- When line pressure rises, this valve must shut the outlet and let oil past itself into a metering chamber. When the line vents, it must go back, shut the inlet and free the outlet. The stored oil and the line are all that move it.
- Datum: the inlet seat, a flat floor with a Ø1.6 hole.
- It works in a Ø6.5 bore that is plain up to 5.6 from the floor and then widens.
- Outlet seat: a flat Ø3.2 face at 5.0, with a Ø1 hole chamfered to Ø1.4.
- Line: 8 to 30 bar, then 1.5 or less. Passing the valve should cost about 1 bar at most.
- Each millimetre of travel can take up to 0.033 cc from a 0.5 cc dose.
- Mineral oil, 0 to 70 °C; 100,000 pieces a year.

One piece of NBR does both jobs, since it seals on flat metal, folds easily and stands mineral oil. A Ø4.8 foot covers the inlet and a Ø3 post the outlet. At 4.2 mm long the valve travels 0.8 mm, which costs at most 0.027 cc of the dose.

Between them is a skirt that opens towards the outlet. Its lip is Ø6.8, 0.3 over the bore, so oil from the line first carries the valve across and then folds the skirt inward. Oil from the other side spreads it and drives the valve home. With the skirt 0.8 mm thick I expect it to open at about 0.8 bar, which must be tested.

The lip's edge lies 3.2 mm from the foot, so at full travel 1.6 mm of plain bore is left. A Ø1 stem, 1.8 long, stays in the inlet hole throughout.

The compression mould parts at the skirt's end face, which keeps flash off both seats.

The model, in FreeCAD:

```python
"""Umbrella valve. Its foot, at z = 0, shuts the inlet and its post the outlet; the skirt passes oil only toward the post."""

import FreeCAD as App
import Part
from FreeCAD import Vector

VALVE_L = 4.2
VALVE_FOOT_D = 4.8
SKIRT_ROOT_D = 4
SKIRT_ROOT_AT = 1.4
LIP_D, LIP_AT, LIP_BAND, SKIRT_T = 6.8, 3.2, 0.3, 0.8
POST_D, STEM_D, STEM_L = 3, 1, 1.8

points = [
    Vector(0, 0, 0),
    Vector(VALVE_FOOT_D / 2, 0, 0),
    Vector(LIP_D / 2, 0, LIP_AT - LIP_BAND),
    Vector(LIP_D / 2, 0, LIP_AT),
    Vector(LIP_D / 2 - SKIRT_T, 0, LIP_AT),
    Vector(SKIRT_ROOT_D / 2, 0, SKIRT_ROOT_AT),
    Vector(POST_D / 2, 0, SKIRT_ROOT_AT),
    Vector(POST_D / 2, 0, VALVE_L),
    Vector(0, 0, VALVE_L),
]
profile = Part.Face(Part.makePolygon(points + points[:1]))
valve = profile.revolve(Vector(0, 0, 0), Vector(0, 0, 1), 360)
stem = Part.makeCylinder(STEM_D / 2, STEM_L, Vector(0, 0, -STEM_L))
valve = valve.fuse(stem).removeSplitter()

result = valve
Part.show(result)
```
